Five pins, three from a fan motor's winding and two from its thermal switch, pass up through the aluminium floor of the electronics tray. The holes round them must be sealed against dust and condensation for five years.

- Datum: the floor's upper face. The floor is 3 mm thick and earthed; the pins carry up to 390 V.
- Holes: 6 mm, countersunk to 7 mm on top, 15 degrees apart on a radius of 40 mm. A 0.25 mm film on the floor has 7 mm openings there.
- Pins: 1.6 mm, pointed, in the middle of the holes, ending 11 mm above the floor. They are in place first, so the seal goes on from above.
- Room: the circuit board is 7 mm above the floor. A raised land begins 6.8 mm beyond the last pin. Under the floor, webs pass 3.7 mm from the holes' axes.
- Temperature: -20 to +70 °C.
- Yearly need: 20,000 sets of five holes.

Each hole needs two seals, one on the pin and one on the floor, and the material between them must insulate. EPDM rubber does all three and withstands damp and 70 °C. Five plugs on one bar, 2 mm thick and 9 mm wide, are compression-moulded as one piece and fitted in one push.

About half way down the hole, a 6.6 mm bead meets the 6 mm hole and a 1.3 mm lip meets the 1.6 mm pin. There, 2.65 mm of rubber is squeezed into 2.2 mm, or by 17%. Elsewhere the plug stands 0.45 mm clear of the hole and 0.2 mm clear of the pin, so the squeezed rubber has somewhere to go and the plug slides in.

Under the floor a 6.8 mm barb catches 0.4 mm behind the hole's edge. It tapers to 4.5 mm at the tip to enter the hole. The bore opens to 3.4 mm at that end, to find the pin.

CAD program (CadQuery, mm):

```python
"""Feed-through. Five barbed plugs, pushed down over the pins. Bead and lip are squeezed 17%, and the rubber fills 85% of the hole.
z = 0 is the top of the film, 0.25 above the floor's upper face."""

from math import cos, radians, sin
import cadquery as cq

FLOOR_T = 3
FILM = 0.25
CUTOUT_ANGLE = 270
PIN_STEP = 15
PIN_ANGLES = [CUTOUT_ANGLE + (k - 0.5) * PIN_STEP for k in range(5)]  # two for the thermal cut-out, then the three phases
PIN_R = 40
FEED_W = 9
FEED_NECK, FEED_BEAD, FEED_BARB, FEED_BORE, FEED_LIP = 5.1, 6.6, 6.8, 2, 1.3


def polar(r, angle):
    return r * cos(radians(angle)), r * sin(radians(angle))


PINS = [polar(PIN_R, a) for a in PIN_ANGLES]

neck, bore, middle, under = FEED_NECK / 2, FEED_BORE / 2, -FILM - FLOOR_T / 2 - 0.2, -FILM - FLOOR_T
plug = (
    cq.Workplane("XZ")
    .polyline([
        (bore, 0), (neck, 0), (neck, middle + 0.8), (FEED_BEAD / 2, middle + 0.2), (FEED_BEAD / 2, middle - 0.2), (neck, middle - 0.8),
        (neck, under), (FEED_BARB / 2, under), (FEED_BARB / 2, under - 0.3), (neck - 0.3, under - 3), (bore + 0.7, under - 3), (bore, under - 1),
        (bore, middle - 0.8), (FEED_LIP / 2, middle - 0.2), (FEED_LIP / 2, middle + 0.2), (bore, middle + 0.8),
    ])
    .close()
    .revolve(360, (0, 0), (0, 1))
)

first, centre, last = PIN_ANGLES[::2]
outer, inner = PIN_R + FEED_W / 2, PIN_R - FEED_W / 2
seal = (
    cq.Workplane("XY")
    .moveTo(*polar(outer, first))
    .threePointArc(polar(outer, centre), polar(outer, last))
    .tangentArcPoint(polar(inner, last), relative=False)
    .threePointArc(polar(inner, centre), polar(inner, first))
    .tangentArcPoint(polar(outer, first), relative=False)
    .close()
    .pushPoints(PINS)
    .circle(bore)
    .extrude(2)
)
for x, y in PINS:
    seal = seal.union(plug.translate((x, y, 0)))

result = seal
```
